One pole's 250 A flows through this arm to a breaker's moving contact, in still air at 40 °C, and a short circuit of up to 50 kA throws it open. Measured forward and up from its 4 mm pivot pin, which sits in a 5.1 mm wide crossbar slot, it holds a contact tip 5 mm wide and 8 mm long, centred 28 mm forward on a seat 3 mm below the pin; a 7.8 mm spring pushes it forward with 78 N, 9.5 mm up and 3.5 mm back; and a 15 mm wide braid end straddles it, rising forward at 55° from 9.3 mm forward and 6.4 mm down. Relative to the crossbar it drops 7° to a stop face 7.7 mm back and blows 16° upward between splitter plates with 8 mm notches, and 180,000 are needed a year, three per breaker.

I blank the arm from 5 mm ETP copper and silver plate it. That fits the 5.1 mm slot and matches the tip's width.

- **Current path:** the braid end sits in a notch in front of the pin, cut square to its 55°, so the current doesn't have to pass the pin hole. Ahead of the notch the arm is 14.8 mm deep: 250 / (5 x 14.8) = 3.4 A/mm². Just before the tip it is 10.8 mm deep, and the density rises to 4.6 A/mm².
- **Contact force:** a horn above the pin gives the spring a flat about 7.5 mm high. The tip gets 78 x 9.5 / 28 = 26 N.
- **Heel:** it ends 7 mm behind the pin and meets the crossbar after the 7° drop, so the crossbar then lifts the arm.
- **Nose:** it stands above the tip and leads the arc toward the upper splitter plates.

The model, in FreeCAD:

```python
"""Moving arm."""

import FreeCAD as App
import Part
from FreeCAD import Vector
from math import atan2, cos, degrees, dist, radians, sin, tan

LINE_T = 4
LINE_SEAT = 3
LOOP_TOP = LINE_SEAT + 4 * LINE_T
BRAID_PITCH = 5.1
BRAID_WAY = [((-13.6, 19), -15), ((-7, 15.6), -35), ((4, 10.3), 0), ((12.5, 13.3), 37), ((18.3, 19.6), 55)]  # the braid's middle line, ending at the arm: (y, z) in the same coordinates as ARM_PIN, heading in degrees
FORK_ROOT = 1.5
TIP_Y = 37
TIP_L = 8
TIP_T = 2
ARM_T = 5
CROSSBAR = (-4, 26)
ARM_PIN = (9, 26)
PIN_D = 4
PLAY = 0.1
ARM_HEEL = 7
BELLY = 5.6
CONTACT_SEAT = (-4, 9.5)


def polar(start, length, angle):
    return start[0] + length * cos(radians(angle)), start[1] + length * sin(radians(angle))


def heading(start, end):
    return degrees(atan2(end[1] - start[1], end[0] - start[0]))


def turned(point, angle, origin=(0, 0)):
    """Where a point of a piece lies when the piece is turned and set on an origin."""
    return polar(origin, dist((0, 0), point), heading((0, 0), point) + angle)


def seen_from(origin, point):
    return point[0] - origin[0], point[1] - origin[1]


CONTACT_SPRING = (1.4, 7.8, 13.5)


def outline(*corners, r=0):
    """A polygon of (x, y) or (x, y, radius); r rounds the corners that name no radius."""
    points = [Vector(c[0], c[1], 0) for c in corners]
    bends = []
    for i, corner in enumerate(points):
        radius = corners[i][2] if len(corners[i]) > 2 else r
        back = (points[i - 1] - corner).normalize()
        ahead = (points[(i + 1) % len(points)] - corner).normalize()
        half = back.getAngle(ahead) / 2
        reach = radius / tan(half)
        middle = corner + (back + ahead).normalize() * (radius / sin(half) - radius)
        bends.append((radius, corner + back * reach, middle, corner + ahead * reach))

    edges = []
    for i, (radius, start, middle, stop) in enumerate(bends):
        if radius:
            edges.append(Part.Arc(start, middle, stop).toShape())
        edges.append(Part.LineSegment(stop, bends[(i + 1) % len(bends)][1]).toShape())
    return Part.Face(Part.Wire(edges))


nose, under = TIP_Y + TIP_L / 2 - ARM_PIN[0], LOOP_TOP + 2 * TIP_T - ARM_PIN[1]
horn = CROSSBAR[0] + CONTACT_SEAT[0] + CONTACT_SPRING[2] - ARM_PIN[0]
end, lean = BRAID_WAY[-1]
notch, toe = [turned((FORK_ROOT, v), lean, seen_from(ARM_PIN, end)) for v in (BRAID_PITCH, -2)]
plan = outline((-ARM_HEEL, -BELLY - 2, 1), (*polar(notch, -5.5, lean), 5), (*notch, 1), toe, (19, toe[1]), (nose - TIP_L - 1, under), (nose, under, 0), (nose, 4.8), (22, 8.5), (5, 8.5),
               (3, 13.5), (horn, 13.5, 0.5), (horn, 5.3, 0.5), (-ARM_HEEL, 2.5), r=2)

pin_hole = Part.makeCylinder((PIN_D + PLAY) / 2, ARM_T + 2, Vector(0, 0, -1))
result = plan.extrude(Vector(0, 0, ARM_T)).cut(pin_hole)
Part.show(result)
```
